Two filament spools hang side by side on this axle above a rented 3D printer and must turn freely as filament is drawn. Each is 53 mm wide with a 52 mm bore and weighs 0.7 kg full; their middles are 27 mm either side of the axle's middle. The axle lies in two upright forks, each 4 mm thick, between 154 and 158 mm from the middle. Each fork has a slot 8.2 mm wide, open at the top, with a round bottom. Users lift the axle out with its spools, without tools, and it must not slide endways out of the forks. It is used indoors. Yearly need: 600.

A plain bar in open forks would lift out easily but wander sideways, so the axle locates itself with a groove at each end. I turn it from 12 mm bright 6061 bar, 322 mm long: face, chamfer 0.4 mm, groove.

The grooves are 8 mm across and 5 mm wide, which leaves 0.2 mm in the slot and 0.5 mm each side of the fork. Beyond each groove a 2.5 mm collar of full diameter remains and keeps the axle in.

Each fork carries 7 N. The bending moment under the spools is 7 x (156 − 27) = 903 N mm, which makes 5 MPa in a 12 mm bar, and it sags about 0.1 mm. The 8 mm grooves sit at the supports, where there is hardly any moment. The spools' large bores roll on the smooth bar, so no bearings are needed.

CAD program (CadQuery, mm):

```python
"""Spool axle."""

import cadquery as cq

EDGE = 0.4
SIDES = (1, -1)
PLATE = 4
FRAME_X = 150  # inner faces of the printer's side plates; the forks stand against their outer faces
FRAME_OUT = FRAME_X + PLATE
AXLE_D = 12
AXLE_GROOVE_D = 8
AXLE_L = 322
AXLE_GROOVE = (FRAME_OUT - 0.5, FRAME_OUT + PLATE + 0.5)


def make_spool_axle():
    axle = (
        cq.Workplane("XY")
        .circle(AXLE_D / 2)
        .extrude(AXLE_L / 2, both=True)
        .faces("<Z or >Z")
        .edges()
        .chamfer(EDGE)
    )
    z0, z1 = AXLE_GROOVE
    for i in SIDES:
        groove = (
            cq.Workplane("XY", origin=(0, 0, i * (z0 + z1) / 2))
            .circle(AXLE_D)
            .circle(AXLE_GROOVE_D / 2)
            .extrude((z1 - z0) / 2, both=True)
        )
        axle = axle.cut(groove)
    return axle


result = make_spool_axle()
```
